- Floor of a six-legged robot's body, used indoors; two a year. Each leg can push up with 295 N.
- Datum: body centre, x to tail, symmetrical in y, mm. Stay within x −370 to 425, |y| 255.
- Hip axes: (−298, ±198), (0, ±240), (300, ±198). From each, an arm lies on the plate, running inward square to x (front pair: 45° tailward), with M5 threads 97 inward, 27 each side.
- Under each arm: M5 heads, 8.5 across, 68 inward, 22 each side; a belt to an 18 mm pulley 90 inward, with screws 11 each side.
- M5 buffers: (−160, ±150), (200, ±140).
- M4 walls: 66 each side of (−145, ±199), splayed 10.5° tailward, and of (149, ±175.5), converging 7°; (−214, ±40), (358, ±86).
- M4 rails: x 234, 304, 374, y ±71.5. Posts: (−170, ±85), (80, ±85).
- M4 electrics, centre x (half pitches): 145 (27, 42); 55 (18, 26); −35 (24, 48); −125 (27, 52); −280 (28, 40).

Everything that meets this plate is screwed flat against it, so a flat sheet with holes does the job. I have it cut by laser from 4 mm 6061 and anodised. No bends or threads are needed, because the neighbours hold the threads. Holes are 5.5 mm for M5 and 4.5 mm for M4, which leaves room to line up six legs and the walls.

The edge is cut back at each hip. From there a stepped gap runs inward under the arm. Its first part is 60 mm wide and ends 77 mm from the hip axis, so the two M5 heads, which reach 26 mm from the middle, hang free. The second part is 36 mm wide and runs on to 108 mm, past the motor pulley and its screws. The belt can then be fitted and tensioned from below with the body closed. The arm's own screws pass through solid plate, 6 mm clear of the narrow gap.

The part in CadQuery (millimetres):

```python
"""Belly plate, with a gap for each yaw belt. The deck, which closes the body on top, has the same outline."""

import math
import cadquery as cq

STATIONS = {"front": (-298, -198, -135, -124, 1), "middle": (0, -240, -90, -83, 1), "rear": (300, -198, -90, -88, -1)}
CLEAR = {3: 3.4, 4: 4.5, 5: 5.5, 6: 6.6}  # ISO 273, medium
BELLY_SCREW = (97, 27)
BELLY_T = 4
DECK_EDGE = [(-362, -60, 200), (-335, -138, 4), (-278, -132, 55), (-237, -176, 60), (-224, -229, 22), (-137, -241, 300), (-69, -248, 18), (-45, -188, 45),
             (30, -186, 45), (62, -215, 25), (214, -201, 16), (246, -148, 45), (340, -144, 60), (374, -180, 8), (416, -120, 70)]
SIDE_WALL_SCREW = 66
SIDE_WALLS = [(-145, -199, -10.5, (0, SIDE_WALL_SCREW)), (149, -175.5, 7, (-SIDE_WALL_SCREW, SIDE_WALL_SCREW))]  # centre, heading, and screws in the deck on top, which this plate doesn't use
CROSS_WALL = (-214, 17, 40)
TAIL_WALL = (358, 35, 86)
BUFFERS = [(-160, -150), (200, -140)]
TRAY_AT = (-45, 0)
TRAY_POSTS = (125, 85)
RAIL_X = 304
RAIL_Y = 64
RAIL_W = 15
RAIL_SCREWS = (-70, 0, 70)
# bought electrics: place, box, half pitch of the four M4 inserts in the base
ON_BELLY = {"Fuse block": ((145, 0), (70, 100, 36), (27, 42)), "Contactor": ((55, 0), (50, 66, 56), (18, 26)), "Converter": ((-35, 0), (62, 110, 26), (24, 48)),
            "Bus hub": ((-125, 0), (70, 120, 24), (27, 52)), "Shunt regulator": ((-280, 0), (70, 94, 36), (28, 40))}


def polar(r, angle, x=0, y=0):
    return x + r * math.cos(math.radians(angle)), y + r * math.sin(math.radians(angle))


def corners(x, y):
    return [(i * x, j * y) for i in (-1, 1) for j in (-1, 1)]


def rounded(points):
    """A sketch through (x, y, corner radius)."""
    outline = [p[:2] for p in points]
    sketch = cq.Sketch().polygon(outline + outline[:1])
    for x, y, r in points:
        if r:
            sketch = sketch.reset().vertices(cq.selectors.NearestToPointSelector((x, y, 0))).fillet(r)
    return sketch.reset()


def window(x, y, length, width, radius):
    """A cutter for a window with rounded corners."""
    return cq.Workplane("XY").center(x, y).rect(length, width).extrude(BELLY_T).edges("|Z").fillet(radius)


def both_sides(places):
    """(x, y, heading) on the left, and mirrored on the right."""
    return [(x, s * y, s * turn) for s in (1, -1) for x, y, turn in places]


def laid_out(x, y, turn, points):
    return [polar(v, turn + 90, *polar(u, turn, x, y)) for u, v in points]


FORKS = both_sides([station[:3] for station in STATIONS.values()])
ARM_BELLY_SCREWS = [p for fork in FORKS for p in laid_out(*fork, [(-BELLY_SCREW[0], s * BELLY_SCREW[1]) for s in (-1, 1)])]
WALL_BELLY_SCREWS = ([p for place in both_sides([wall[:3] for wall in SIDE_WALLS]) for p in laid_out(*place, [(s * SIDE_WALL_SCREW, 0) for s in (-1, 1)])]
                     + [(x, s * y) for x, _, y in (CROSS_WALL, TAIL_WALL) for s in (-1, 1)])
TRAY_SCREWS = laid_out(*TRAY_AT, 0, corners(*TRAY_POSTS))
RAIL_BELLY_SCREWS = [(RAIL_X + x, s * (RAIL_Y + RAIL_W / 2)) for x in RAIL_SCREWS for s in (-1, 1)]
BUFFER_SCREWS = [(x, s * y) for x, y in BUFFERS for s in (1, -1)]
UNIT_SCREWS = [p for at, _, screws in ON_BELLY.values() for p in laid_out(*at, 0, corners(*screws))]


def body_outline():
    return rounded(DECK_EDGE + [(x, -y, r) for x, y, r in reversed(DECK_EDGE)])


belly = cq.Workplane("XY").placeSketch(body_outline()).extrude(BELLY_T)

gap = window(-38, 0, 78, 60, 6).union(window(-60, 0, 96, 36, 6))
for x, y, turn in FORKS:
    belly = belly.cut(gap.rotate((0, 0, 0), (0, 0, 1), turn).translate((x, y, 0)))

for points, d in [(ARM_BELLY_SCREWS + BUFFER_SCREWS, CLEAR[5]),
                  (WALL_BELLY_SCREWS + RAIL_BELLY_SCREWS + TRAY_SCREWS + UNIT_SCREWS, CLEAR[4])]:
    belly = belly.cut(cq.Workplane("XY").pushPoints(points).circle(d / 2).extrude(BELLY_T))

result = belly
```
